This is the centre section of a micro servo's case, 200,000 a year; it passes through a 23.4 × 12.2 mm cut-out and is clamped between two covers 10.2 mm apart by four 1.0 mm screws at ±10.35, ±4.65 mm. Measured from the gear pin's axis and up from the lower joint, it holds the 1.17 mm pin with its foot at 7.7; a motor at +5.7 (10 mm can, 8 mm flats, front face at 9.0, 3.0 mm boss); and at −5.85 a bush 3.02 mm in diameter from 7.7 to 9.7, its 4.0 mm flange lowest, above a potentiometer with 8 mm flats and its top at 7.6. The first gear (9.63 mm wheel) runs at 9.95 on the pin, the second rests at 11.05 above the bush, on the floor of a recess 5.0 mm wide and 0.2 mm deep in its underside, their module 0.2 teeth need true centres, the bush takes 36 N, and the lower cover's 3.8 mm cable notch must be closed above the lead, down to 3.1 mm below the joint. That cover clamps the 1.2 mm lead against the inside of the closure, in a gap of 0.85 mm. The centre section also locates both covers, 21.2 × 9.8 mm inside at the upper joint and 21.4 × 10.0 mm at the lower, and holds down the circuit board, whose top lies 3.0 mm below the lower joint.

One part has to set all three axes, so pin, motor and bush sit in a single 0.8 mm deck. PA6-GF30 is stiff enough for that and moulds in one shot, cored from below with 0.55° draft. Moulding alone will not hold centres for module 0.2 teeth, so the seats of motor and bush are cored small and reamed from the pin's seat.

The pin gets a 2.25 mm deep seat, 0.01 mm tight, in a post under the deck. A 5.8 mm boss deepens the bush's seat, and its lower face locates the potentiometer. Ribs key the flats of motor and potentiometer.

The second gear rests on a collar, 3.2 by 4.8 mm. The first wheel's tips pass 1.03 mm from that axis, so the collar is left open over 120° on that side. A lip 0.5 mm high locates the upper cover, with gaps where the first wheel comes close. A dovetailed tongue runs down into the cable notch and closes it above the lead.

The model, in FreeCAD:

```python
"""Middle case. z = 0 is the servo's base, 5.6 mm below the lower joint; the gear pin's axis is x = 0, y = 0."""

import math
import FreeCAD as App
import Part
from FreeCAD import Vector

LENGTH, WIDTH = 23.0, 11.6  # at the lower seam, where the case is largest
LOWER_SEAM = 5.6
UPPER_SEAM = 15.8
DRAFT = 0.55
SLOPE = math.tan(math.radians(DRAFT))
CORNER = 0.4
LEAD_IN, EDGE = 0.3, 0.15  # chamfers of shaft ends and seats; and of their mates, where the wall is too thin for more
ROOM_L, ROOM_W = 21.4, 10.0  # inside, at the lower seam
GEAR_ROOM_L, GEAR_ROOM_W = 21.2, 9.8  # inside the top cover
DECK_UNDER, DECK_TOP = 14.6, 15.4
LIP_T, LIP_H, LIP_GAP, LIP_PLAY = 0.75, 0.5, 6.0, 0.05  # the lip that locates the top cover
CENTRES = 5.85
OUTPUT_X, PIN_X = -CENTRES, 0.0
MOTOR_X = 5.7
RELIEF = 0.1
SCREW_X, SCREW_Y = 10.35, 4.65
SCREWS = [(i * SCREW_X, j * SCREW_Y) for i in (-1, 1) for j in (-1, 1)]
SCREW_HOLE = 1.1
POST_D = 2.5
NOTCH_W = 3.8
TONGUE_END = 2.5
DOVETAIL = 0.5
BOARD_T = 0.8
BOARD_Z = 1.8
BOARD_TOP = BOARD_Z + BOARD_T
RIB_T = 0.9
KEY_PITCH = 3.0
MOTOR_RIB_PITCH = 3.6
PEG_H = 0.8
MOTOR_WALL_H, PIN_POST_D, PIN_POST_H = 4.0, 2.6, 2.1
MOTOR_D = 10.0
MOTOR_FLATS = 8.0
MOTOR_BOSS_D = 3.0
SEAT_PLAY = 0.02  # on diameter, in the reamed seat of the motor's boss
GLUE_GAP = 0.1  # across the bodies of motor and potentiometer
BUSH_D = 3.0
FLANGE_D = 4.0
FLANGE_T = 0.5
BUSH_Z = 13.3
BUSH_BOSS_D = 5.8
DECK_SEATS = [(MOTOR_X, DECK_UNDER, MOTOR_BOSS_D + SEAT_PLAY, EDGE), (OUTPUT_X, BUSH_Z + FLANGE_T, BUSH_D, LEAD_IN)]  # x, mouth, diameter, chamfer
POT_FLATS = 8.0
POT_Z = BUSH_Z - RELIEF
RUNNING_PLAY = 0.03
PIN_BORE = 1.2
PIN_FOOT = 13.3
PIN_D = PIN_BORE - RUNNING_PLAY
PIN_SEAT = PIN_D - 0.01
WHEEL_GAP, END_PLAY = 0.2, 0.15  # between the faces of two wheels; between a gear and the case


def involute(angle):
    return math.tan(angle) - angle


def wheel_tip_radius(module, pinion, wheel, centres, degrees=20, shift=0.42):
    """The tip of the wheel that meets a pinion, shifted against undercut, at that centre distance."""
    pressure = math.radians(degrees)
    working = math.acos(module * (pinion + wheel) / 2 * math.cos(pressure) / centres)
    both = (pinion + wheel) * (involute(working) - involute(pressure)) / (2 * math.tan(pressure))
    return module * (wheel / 2 + 1 + round(both - shift, 3))


FIRST_WHEEL_TIP = wheel_tip_radius(0.2, 10, 47, MOTOR_X - PIN_X)
FIRST_FACE = 0.7
FIRST_Z = DECK_TOP + END_PLAY
SECOND_Z = FIRST_Z + FIRST_FACE + WHEEL_GAP
COLLAR_BORE, COLLAR_D, COLLAR_GAP = 3.2, 4.8, 120
PILOT_RECESS = 0.2


def polar(radius, degrees):
    return radius * math.cos(math.radians(degrees)), radius * math.sin(math.radians(degrees))


def rectangle(x, y, length, width):
    """The corners of a rectangle about that centre, counterclockwise."""
    return [(x - length / 2, y - width / 2), (x + length / 2, y - width / 2),
            (x + length / 2, y + width / 2), (x - length / 2, y + width / 2)]


def drafted(outline, z, height, draft=DRAFT):
    """A block on a counterclockwise outline, smaller at its far end; a negative draft makes it larger there."""
    lean = abs(height) * math.tan(math.radians(draft))
    near = [Vector(x, y, z) for x, y in outline]
    far = []
    for before, corner, after in zip(near[-1:] + near[:-1], near, near[1:] + near[:1]):
        a = (corner - before).normalize()
        b = (after - corner).normalize()
        inward = Vector(0, 0, 1).cross(a + b) * (lean / (1 + a.dot(b)))
        far.append(corner + inward + Vector(0, 0, height))
    loops = [near, far] + [[near[i - 1], near[i], far[i], far[i - 1]] for i in range(len(near))]
    faces = [Part.Face(Part.makePolygon(loop + loop[:1])) for loop in loops]
    return Part.Solid(Part.Shell(faces))


def drafted_round(radius, x, y, z, height, draft=DRAFT):
    """The same on a circle."""
    lean = abs(height) * math.tan(math.radians(draft))
    return Part.makeCone(radius, radius - lean, abs(height), Vector(x, y, z), Vector(0, 0, math.copysign(1, height)))


def room(z, height, length, width, inset=0.0, draft=DRAFT):
    """The inside of the case, between the four screw posts."""
    block = drafted(rectangle(0, 0, length - 2 * inset, width - 2 * inset), z, height, draft)
    return block.cut([drafted_round(POST_D / 2 + inset, x, y, z, height, -draft) for x, y in SCREWS])


def room_rib(x, y, length, width):
    """A rib under the deck: sharp at the seam, and thicker and rounder towards the deck."""
    height = DECK_UNDER - LOWER_SEAM
    lean = height * SLOPE
    x1, x2, y1, y2 = x - length / 2, x + length / 2, y - width / 2, y + width / 2
    along = [Vector(x1, y1, LOWER_SEAM), Vector(x2, y1, LOWER_SEAM),
             Vector(x2 + lean, y1, DECK_UNDER), Vector(x1 - lean, y1, DECK_UNDER)]
    across = [Vector(x1, y1, LOWER_SEAM), Vector(x1, y2, LOWER_SEAM),
              Vector(x1, y2 + lean, DECK_UNDER), Vector(x1, y1 - lean, DECK_UNDER)]
    block = Part.Face(Part.makePolygon(along + along[:1])).extrude(Vector(0, width, 0))
    parts = [Part.Face(Part.makePolygon(across + across[:1])).extrude(Vector(length, 0, 0))]
    for (cx, cy), start in zip([(x1, y1), (x2, y1), (x2, y2), (x1, y2)], (180, 270, 0, 90)):
        foot = Vector(cx, cy, LOWER_SEAM)
        corner = Part.makeCone(0, lean, height, foot, Vector(0, 0, 1), 90)
        corner.rotate(foot, Vector(0, 0, 1), start)
        parts.append(corner)
    return block.fuse(parts).removeSplitter()


def chamfer_end(block, outward):
    """Chamfer the one edge that lies farthest in that direction."""
    edge = max(block.Edges, key=lambda e: e.CenterOfMass.dot(outward))
    return block.makeChamfer(LEAD_IN, [edge])


def seat(x, mouth, end, diameter, lead_in):
    """The cutter for a bore from its chamfered mouth to its end."""
    base, direction = Vector(x, 0, mouth), Vector(0, 0, math.copysign(1, end - mouth))
    bore = Part.makeCylinder(diameter / 2, abs(end - mouth), base, direction)
    return bore.fuse(Part.makeCone(diameter / 2 + lead_in, diameter / 2, lead_in, base, direction))


rise = DECK_UNDER - LOWER_SEAM
key_face = POT_FLATS / 2 + GLUE_GAP / 2 + rise * SLOPE  # at the seam; the draft closes them on the flats
rib_face = MOTOR_X + MOTOR_FLATS / 2 + GLUE_GAP / 2 + rise * SLOPE
keys = [(OUTPUT_X + i * KEY_PITCH / 2, j) for i in (-1, 1) for j in (-1, 1)]
motor_ribs = [-MOTOR_RIB_PITCH / 2, MOTOR_RIB_PITCH / 2]

l, w = LENGTH / 2, WIDTH / 2
case = drafted([(l, CORNER - w), (l, w - CORNER), (l - CORNER, w), (CORNER - l, w),
                (-l, w - CORNER), (-l, CORNER - w), (CORNER - l, -w), (l - CORNER, -w)],
               LOWER_SEAM, UPPER_SEAM - LOWER_SEAM)

# The room under the deck, scooped in both side walls for the motor's can,
# with four ribs that key the potentiometer and two behind the motor
scoop = drafted_round((MOTOR_D + GLUE_GAP) / 2 + rise * SLOPE, MOTOR_X, 0, LOWER_SEAM, rise)
scoop = scoop.common(Part.makeBox(MOTOR_FLATS, WIDTH, rise, Vector(MOTOR_X - MOTOR_FLATS / 2, -WIDTH / 2, LOWER_SEAM)))
ribs = [room_rib(x, side * (key_face + 1), RIB_T, 2) for x, side in keys]
ribs += [room_rib(rib_face + 1, y, 2, RIB_T) for y in motor_ribs]
case = case.cut(room(LOWER_SEAM, rise, ROOM_L, ROOM_W).fuse(scoop).cut(ribs))

# The ribs run on into the bottom cover and locate it; the four keys hold the board down
key_back, rib_back = ROOM_W / 2 - LIP_PLAY, ROOM_L / 2 - LIP_PLAY
added = []
for x, side in keys:
    key = drafted(rectangle(x, side * (key_face + key_back) / 2, RIB_T, key_back - key_face), LOWER_SEAM, BOARD_TOP - LOWER_SEAM)
    added.append(chamfer_end(key, Vector(0, side, -1)))
for y in motor_ribs:
    peg = drafted(rectangle((rib_face + rib_back) / 2, y, rib_back - rib_face, RIB_T), LOWER_SEAM, -PEG_H)
    added.append(chamfer_end(peg, Vector(1, 0, -1)))

# The tongue that closes the cable notch, a step proud of the end wall, and chamfered where the lead turns round it
outer, inner = NOTCH_W / 2 - LIP_PLAY, NOTCH_W / 2 + DOVETAIL - LIP_PLAY
tongue = drafted([(-LENGTH / 2 - RELIEF, outer), (-LENGTH / 2 - RELIEF, -outer), (-LENGTH / 2, -outer),
                  (-ROOM_L / 2, -inner), (-ROOM_L / 2, inner), (-LENGTH / 2, outer)],
                 LOWER_SEAM, TONGUE_END - LOWER_SEAM)
added.append(chamfer_end(tongue, Vector(1, 0, -1)))

# The boss for the bush, which is also the potentiometer's seat
boss = drafted_round(BUSH_BOSS_D / 2, OUTPUT_X, 0, DECK_UNDER, POT_Z - DECK_UNDER)
added.append(boss)
flange_seat = Part.makeCylinder(FLANGE_D / 2 + RELIEF, BUSH_Z + FLANGE_T - POT_Z, Vector(OUTPUT_X, 0, POT_Z))

# The motor's inner wall, and the post for the gear pin
added.append(drafted(rectangle(MOTOR_X - (MOTOR_FLATS + GLUE_GAP + RIB_T) / 2, 0, RIB_T, ROOM_W + RIB_T / 2), DECK_UNDER, -MOTOR_WALL_H))
added.append(drafted_round(PIN_POST_D / 2, PIN_X, 0, DECK_UNDER, -PIN_POST_H))

# The lip, open beside the first gear, and the well that the gears stand in
bevel = 45 + DRAFT  # halfway between the lip's side and its top
bevel_inset = LIP_PLAY + LIP_H * math.tan(math.radians(2 * DRAFT)) + LEAD_IN - LIP_H * math.tan(math.radians(bevel))
lip = room(UPPER_SEAM, LIP_H, GEAR_ROOM_L, GEAR_ROOM_W, LIP_PLAY, 2 * DRAFT)
lip = lip.common(room(UPPER_SEAM, LIP_H, GEAR_ROOM_L, GEAR_ROOM_W, bevel_inset, bevel))
added.append(lip)
case = case.fuse(added).removeSplitter()
lip_top = UPPER_SEAM + LIP_H
well = room(lip_top, DECK_TOP - lip_top, GEAR_ROOM_L, GEAR_ROOM_W, LIP_PLAY + LIP_T, 2 * DRAFT)
well = well.fuse(drafted(rectangle(PIN_X, 0, LIP_GAP, 2 * (FIRST_WHEEL_TIP + END_PLAY)), lip_top, DECK_TOP - lip_top, 2 * DRAFT))
case = case.cut(flange_seat).cut(well)

# The collar under the second gear, the pad under the first, and the seats of pin, motor and bush
collar_h = SECOND_Z + PILOT_RECESS - DECK_TOP
gap = [(0, 0), polar(2 * COLLAR_D, -COLLAR_GAP / 2), polar(2 * COLLAR_D, COLLAR_GAP / 2)]
collar = drafted_round(COLLAR_D / 2, OUTPUT_X, 0, DECK_TOP, collar_h)
collar = collar.cut(drafted_round(COLLAR_BORE / 2, OUTPUT_X, 0, DECK_TOP, collar_h, -DRAFT))
collar = collar.cut(drafted([(OUTPUT_X + x, y) for x, y in gap], DECK_TOP, collar_h, -DRAFT))
pad = Part.makeCone(PIN_POST_D / 2 + EDGE, PIN_POST_D / 2, FIRST_Z - DECK_TOP, Vector(PIN_X, 0, DECK_TOP))
case = case.fuse([collar, pad])
case = case.cut(seat(PIN_X, FIRST_Z, PIN_FOOT, PIN_SEAT, LEAD_IN))
for x, mouth, diameter, lead_in in DECK_SEATS:
    case = case.cut(seat(x, mouth, DECK_TOP, diameter, lead_in))
case = case.cut([Part.makeCylinder(SCREW_HOLE / 2, UPPER_SEAM - LOWER_SEAM, Vector(x, y, LOWER_SEAM)) for x, y in SCREWS])

result = case.removeSplitter()
Part.show(result)
```
